The carriage joins a robot's chest to the lift inside its column. Depths run forward from the faces of four rail blocks, heights from the lower pair's centres, widths from the mid-plane. The blocks sit at ±82.5, at heights 0 and 166, each with M5 threads on 32 x 36. A nut block in the same plane has M5 threads at ±39, heights 71 and 85. The chest's back plate lies 30 mm forward, with M4 clearance holes at ±23.5, heights 8, 26, 68, 122, 136 and 150. Between them stands a fixed guard with two slots 8.4 wide at ±23.5, which end at height 184 when the lift is up and at -27 when it is down, and a fixed rib 7.94 wide on the mid-plane that comes within 7.5 mm of the block faces. Cables 4.5 mm thick arrive from both sides at height 106, one from the left and three, stacked 5 mm apart, from the right, and go on through the slots. Cable-chain brackets fasten at ±107, 7 mm forward, heights -6 and 6. The chest pulls forward with up to 250 N m. 300 a year, indoors.

Only something thin can pass the guard, so the carriage is a plate with two blades, milled from one piece of 6061. Bolted blades would need joints in the tightest place.

Each blade is 7 mm wide, which leaves 0.7 mm on each side in its slot, and takes M4 threads in its front edge. At 125 N m a blade, pivoting at its lower end, the top screw sees 125,000 × 150 / 61,200 = 0.3 kN, so M4 is ample.

The plate is 14 mm thick. Its M5 heads sink 5.5 mm and still clamp 8.5 mm. A groove 11 wide and 8 deep clears the fixed rib by 1.5 mm. Between the two pairs of blocks the plate narrows from 214 to 120 mm, which saves mass.

The blades are interrupted for 18 mm at the cables' height. Grooves 10 mm deep in the back lead the cables in from both sides to windows at the blades. The plate's sides are tapped M4 for the chain brackets.

The model, in CadQuery:

```python
"""Carriage, in the robot's coordinates: the rail blocks' faces are y = 62, forward is -y, and the brief's height 0 is z = 1272."""

import cadquery as cq


def grid(us, vs):
    return [(u, v) for u in us for v in vs]


def both(v, about=0):
    return (about - v, about + v)


def mirrored(half):
    """An outline from its right half, which runs upward."""
    return [*half, *[(-x, z) for x, z in reversed(half)]]


CLEAR = {2.5: 2.7, 3: 3.4, 4: 4.5, 5: 5.5, 6: 6.6, 8: 9}  # clearance holes
CHEST_BACK = 32
BLADE_X, BLADE_WIDTH, BLADE_Z = 23.5, 7, (1272, 1430)  # at the ends of the lift's travel the blades stop 26 (top) and 27 (bottom) short of their slots' ends
BLADE_SPOTS, BLADE_CABLE_Z, BLADE_WINDOW = grid(both(BLADE_X), (1280, 1298, 1340, 1394, 1408, 1422)), 1378, 18
SPINE_FRONT = 92
RAIL_X = 82.5
BLOCK_HEIGHT = 30
BLOCKS_Z, BLOCK_SPOTS = (1272, 1438), grid(both(16), both(18))
CARRIAGE_BACK, CARRIAGE_THICKNESS, CARRIAGE_Z = SPINE_FRONT - BLOCK_HEIGHT, 14, (1240, 1470)
NUT_Z = 1335
NUT_BLOCK = 30
NUT_BLOCK_SPOTS = grid(both(39), (NUT_Z + 8, NUT_Z + NUT_BLOCK - 8))
CHAIN_Z = (880, 1260)
TOW_AT, TOW_SPOTS = (55, CHAIN_Z[1]), grid([0], (6, 18))
CARRIAGE_HALF = 107


def bars(y0, y1, xs, width, z0, z1, r):
    """Bars from y0 to y1, centred on each x, with their corners rounded."""
    return (
        cq.Workplane("XZ", origin=(0, y1, 0))
        .pushPoints([(x, (z0 + z1) / 2) for x in xs])
        .rect(width, z1 - z0)
        .extrude(y1 - y0)
        .edges("|Y")
        .fillet(r)
    )


CARRIAGE_BLOCK_SPOTS = [(x + dx, z + dz) for x, z in grid(both(RAIL_X), BLOCKS_Z) for dx, dz in BLOCK_SPOTS]

front, w, way_half, window = CARRIAGE_BACK - CARRIAGE_THICKNESS, CARRIAGE_HALF, 5.5, both(BLADE_WINDOW / 2, BLADE_CABLE_Z)

plate = (
    cq.Workplane("XZ", origin=(0, CARRIAGE_BACK, 0))
    .polyline(mirrored([(w, CARRIAGE_Z[0]), (w, 1303), (60, 1320), (60, 1390), (w, 1407), (w, CARRIAGE_Z[1])]))
    .close()
    .extrude(CARRIAGE_THICKNESS)
    .edges("|Y").edges("<X or >X").fillet(8)
    .edges("|Y").edges(cq.selectors.BoxSelector((-61, 0, 1310), (61, 100, 1400))).fillet(12)
)

# way of the slot rib
way = (
    cq.Workplane("XY", origin=(0, front, CARRIAGE_Z[0]))
    .box(2 * way_half, 8, CARRIAGE_Z[1] - CARRIAGE_Z[0], centered=(True, False, False))
)
plate = plate.cut(way)

plate = plate.union(bars(CHEST_BACK, front, both(BLADE_X), BLADE_WIDTH, BLADE_Z[0], window[0], 3.4))
plate = plate.union(bars(CHEST_BACK, front, both(BLADE_X), BLADE_WIDTH, window[1], BLADE_Z[1], 3.4))
plate = plate.cut(bars(front, CARRIAGE_BACK, both(BLADE_X), BLADE_WIDTH, window[0] + 1, window[1] - 1, 3.4))  # the cables pass through the gap in each blade

plate = (
    plate.copyWorkplane(cq.Workplane("XZ", origin=(0, front, 0)))
    .pushPoints([*CARRIAGE_BLOCK_SPOTS, *NUT_BLOCK_SPOTS])
    .cboreHole(CLEAR[5], 9.5, 5.5)
)
plate = (
    plate.copyWorkplane(cq.Workplane("XZ", origin=(0, CHEST_BACK, 0)))
    .pushPoints(BLADE_SPOTS)
    .hole(4, 15)
)

# cable grooves
groove_x0, groove_x1 = BLADE_X - 5.5, 76
plate = plate.cut(
    bars(CARRIAGE_BACK - 10, CARRIAGE_BACK, both((groove_x0 + groove_x1) / 2), groove_x1 - groove_x0, *window, 5.4)
)

tow_holes = cq.Workplane("YZ", origin=(w - 12, *TOW_AT)).pushPoints(TOW_SPOTS).circle(4 / 2).extrude(12)
plate = plate.cut(tow_holes).cut(tow_holes.mirror("YZ"))

result = plate
```
